Under the left footplate of a walking exoskeleton goes the layer that meets the floor. It has to grip smooth clinic flooring, soften the step and cover four flush M5 screw heads in the plate's underside. Positions are from the foot's middle line, level with the ankle. The plate has a round heel of 46 mm radius centred 26 mm behind, and widens to 114 mm by 85 mm ahead. On the outer side, the wearer's left, an ear under the ankle joint reaches 101 mm from the middle line, between 48 mm behind and 58 mm ahead. From 120 mm ahead the underside curves up by 10° on a 196 mm radius, then runs straight for 73 mm to a rounded toe. Three windows go through this straight part side by side, each 24 mm wide; the middle one is 54 mm long, the others 40 mm. A wearer of 100 kg and the 30 kg machine may stand on this one foot. Floors are dry and indoors. 100 a year.

Grip and a soft step ask for rubber, and the plate above already gives stiffness, so a plain sheet is enough. I use 4 mm, cut by laser to the plate's outline. With 100 left feet a year, a moulded sole with a tread would need a tool for each side and bring little on dry floors.

The whole load of 1,300 N spreads over more than 200 cm² when the foot is flat, some 0.06 MPa, so the sheet hardly sinks.

It runs under the ankle's ear as well: the machine's own weight comes down there, and bare metal would slip and mark the floor. There are no holes, so the screw heads stay covered. The sheet also closes the three windows in the plate's toe from below. On a flat floor it is pushed up into them no further than the rubber beside them is squeezed, so it needs no backing there. The sheet is cut flat and takes the 10° rise at the toe as it is glued on; at a radius of some 200 mm, 4 mm of rubber follows without strain worth counting.

The model, in CadQuery:

```python
"""Sole left."""

import math
import cadquery as cq

ANKLE_L = 56
ANKLE_HALF = 14
CHEEK_T = 3
FOOT_IN, FOOT_HALF, HEEL, BALL, TOE, TOE_ANGLE, TOE_R = 84, 57, -72, 120, 73, 10, 200
SOLE_T = 4
CUP_R = 46

ANKLE_SPAN = ANKLE_HALF + CHEEK_T


def heel_tangent(x, y, side):
    """The point where a line from (x, y) touches the heel circle; side is 1 or -1."""
    cx = HEEL + CUP_R
    angle = math.atan2(y, x - cx) + side * math.acos(CUP_R / math.hypot(x - cx, y))
    return cx + CUP_R * math.cos(angle), CUP_R * math.sin(angle)


def heel_outline():
    """The flat rear part with the outrigger under the ankle, through corners (x, y, radius), counterclockwise."""
    edge = FOOT_IN + ANKLE_SPAN
    corners = [
        (85, -FOOT_HALF, 200),
        (BALL, -FOOT_HALF, 0),
        (BALL, FOOT_HALF, 0),
        (85, FOOT_HALF, 25),
        (ANKLE_L + 2, edge, 8),
        (-ANKLE_L + 8, edge, 8),
        (-ANKLE_L + 8, 50, 8),
    ]
    start = heel_tangent(85, -FOOT_HALF, -1)
    end = heel_tangent(-ANKLE_L + 8, 50, 1)
    points = [cq.Vector(*p[:2]) for p in [start, *corners, end]]

    sketch = cq.Workplane("XY").moveTo(*start)
    for before, corner, after, (_, _, radius) in zip(points, points[1:], points[2:], corners):
        if radius:
            back = (before - corner).normalized()
            ahead = (after - corner).normalized()
            setback = radius / math.tan(back.getAngle(ahead) / 2)
            p0 = corner + back * setback
            p1 = corner + ahead * setback
            sketch = sketch.lineTo(p0.x, p0.y).tangentArcPoint((p1.x, p1.y), relative=False)
        else:
            sketch = sketch.lineTo(corner.x, corner.y)
    return sketch.lineTo(*end).threePointArc((HEEL, 0), start).close()


def make_sole_left():
    """The sole with its turned-up toe: X forward, the ankle on +Y; the origin is on the floor, level with the ankle."""
    heel = heel_outline().extrude(SOLE_T)

    # bend at the ball of the foot
    bend = (
        cq.Workplane("YZ", origin=(BALL, 0, 0))
        .center(0, SOLE_T / 2)
        .rect(2 * FOOT_HALF, SOLE_T)
        .revolve(TOE_ANGLE, (0, TOE_R - SOLE_T / 2), (-1, TOE_R - SOLE_T / 2))
    )

    # toe, drawn flat and turned up about the axis of the bend
    toe = (
        cq.Workplane("XY")
        .polyline([(0, -FOOT_HALF), (TOE, -FOOT_HALF + 4), (TOE, FOOT_HALF - 4), (0, FOOT_HALF)])
        .close()
        .extrude(SOLE_T)
        .edges("|Z and >X")
        .fillet(52)
        .translate((BALL, 0, 0))
        .rotate((BALL, 0, TOE_R), (BALL, 1, TOE_R), -TOE_ANGLE)
    )

    return heel.union(bend).union(toe)


result = make_sole_left()
```
